A 7 mm waxed wooden rod slides up and down through the 15 mm thick lower jaw of a toy frog, pushed by a cam below it, and needs a guide that keeps it upright. Below the jaw's underside, the rod's foot, 11 mm wide, rises until its top is 12 mm away, and the cam until it is 17 mm away. The cam drags the foot toward the frog's nose while the toy is pulled, and toward its tail when the toy is rolled back; its push also wanders up to 3 mm to either side of the rod's axis. The guide must also stop the foot soon after that highest point, so that the rod can't leave the toy. A pocket in the jaw begins 8.5 mm from the rod's axis. Damp and dry rooms both occur; the yearly number is 50,000.

The jaw alone would guide the rod over 15 mm. With 0.5 mm of play that lets it lean 1.9°, and the drag at the foot works on a long overhang. A boss of 10 mm below the jaw makes the guide 25 mm long. The lean falls to 1.1°, and the support sits closer to the cam.

The boss ends 2 mm above the foot's highest point, so it is also the stop. Its 7.5 mm bore can't pass an 11 mm foot.

The piece is turned from beech rod, with the bore in the same chucking, and the bore is waxed. The spigot that is glued into the jaw is 12 mm across, which leaves 2.5 mm of wood beside the pocket. The boss is 14 mm, and its 1 mm shoulder sets the depth when the guide is pushed in from below.

CAD program (FreeCAD, mm):

```python
"""Lifter guide, drawn upside down: z = 0 is the jaw's underside, and the boss points up."""

import FreeCAD as App
import Part
from FreeCAD import Vector

PLAY = 0.5  # running play in wood, on the diameter
LOWER_JAW_T = 15
LIFTER_D = 7
GUIDE_D = 12  # a waxed bush, glued through the lower jaw
BOSS_D, BOSS_L, BOSS_EDGE = 14, 10, 1  # it reaches down toward the cam, so that the lifter can't cock
CHAMFER = 0.5

boss = Part.makeCylinder(BOSS_D / 2, BOSS_L)
top_edges = [e for e in boss.Edges if e.BoundBox.ZMin > BOSS_L - 0.01]
boss = boss.makeFillet(BOSS_EDGE, top_edges)

bush = Part.makeCylinder(GUIDE_D / 2, LOWER_JAW_T, Vector(0, 0, -LOWER_JAW_T))
bottom_edges = [e for e in bush.Edges if e.BoundBox.ZMax < -LOWER_JAW_T + 0.01]
bush = bush.makeChamfer(CHAMFER, bottom_edges)

bore = Part.makeCylinder((LIFTER_D + PLAY) / 2, LOWER_JAW_T + BOSS_L + 2, Vector(0, 0, -LOWER_JAW_T - 1))

guide = boss.fuse(bush).cut(bore)

result = guide
Part.show(result)
```
